A cable chain on a travelling robot lies in a straight steel tray, 84 mm wide and 28 mm high outside, open at the top. At work the chain's lower run reaches 322 mm beyond the tray's end and must be carried there; for transport nothing may stand beyond that end. Measured back from the end, each side of the tray has M4 threads at 20 and 160 mm, 14 mm above its underside. A bracket 50 mm wide, centred at 100 mm, supports this part from below, its top 2 mm under the tray. The tray's outside is otherwise clear for 700 mm back. The chain is 68 mm wide and puts about 10 N on the part. Fitters change it over by hand at each set-up, in oily, dusty air. Yearly need: 300.

A channel that slides on the outside of the tray can stay on the robot, so nothing gets lost between sites. It is folded from 2 mm DC01 sheet, the thickness that fills the space over the bracket, and has 0.5 mm of play on each side of the tray, so it is 85 mm wide inside. It needs that much to slide surely: tray and channel are both painted, four coats of about 0.08 mm take 0.32 of the 1 mm in all, and each folded width can be 0.3 mm out, which leaves 0.08 mm at worst. With 0.2 mm a side it can be 0.52 mm too tight. The screws still draw the sides in.

It is 540 mm long. Drawn out by 340 mm it passes the chain's last position by 18 mm, and 200 mm still lap the tray, so both pairs of screws and the bracket hold it.

One 4.5 mm slot in each side runs over both M4 screws. Its ends also limit the travel: the front screw stops it flush with the tray's end, the rear one at full draw. The fitter loosens four screws, pulls and tightens.

Laser cutting and two folds need no special tool. The 10 N load hardly stresses the section.

The part in CadQuery (millimetres):

```python
"""Tray extension."""

import cadquery as cq

SHEET_T = 2
TRAY_W = 84
TRAY_H = 28
TRAY_DRAW, TRAY_LAP, TRAY_PLAY, TRAY_SCREWS_X = 340, 200, 0.5, (-160, -20)  # the play, on each side, allows for paint and folding
CLEARANCE = {3: 3.4, 4: 4.5, 5: 5.5, 6: 6.6, 8: 9}

TRAY_OUTSIDE = TRAY_W / 2 + TRAY_PLAY + SHEET_T

half, (first, last) = TRAY_OUTSIDE, TRAY_SCREWS_X
length = TRAY_DRAW + TRAY_LAP
inside = half - SHEET_T

# slides on the tray; the screws that clamp it also end its travel
sleeve = (
    cq.Workplane("YZ", origin=(-length, 0, 0))
    .polyline([
        (-half, TRAY_H), (-half, -SHEET_T), (half, -SHEET_T), (half, TRAY_H),
        (inside, TRAY_H), (inside, 0), (-inside, 0), (-inside, TRAY_H),
    ])
    .close()
    .extrude(length)
    .edges("|X and (not (<Z or >Z))").fillet(SHEET_T)  # inside of the bends
    .edges("|X and <Z").fillet(2 * SHEET_T)  # outside of the bends
)

travel = last - (first - TRAY_DRAW)
slots = (
    cq.Workplane("XZ")
    .center(last - travel / 2, TRAY_H / 2)
    .slot2D(travel + CLEARANCE[4], CLEARANCE[4])
    .extrude(half, both=True)
)

result = sleeve.cut(slots)
```
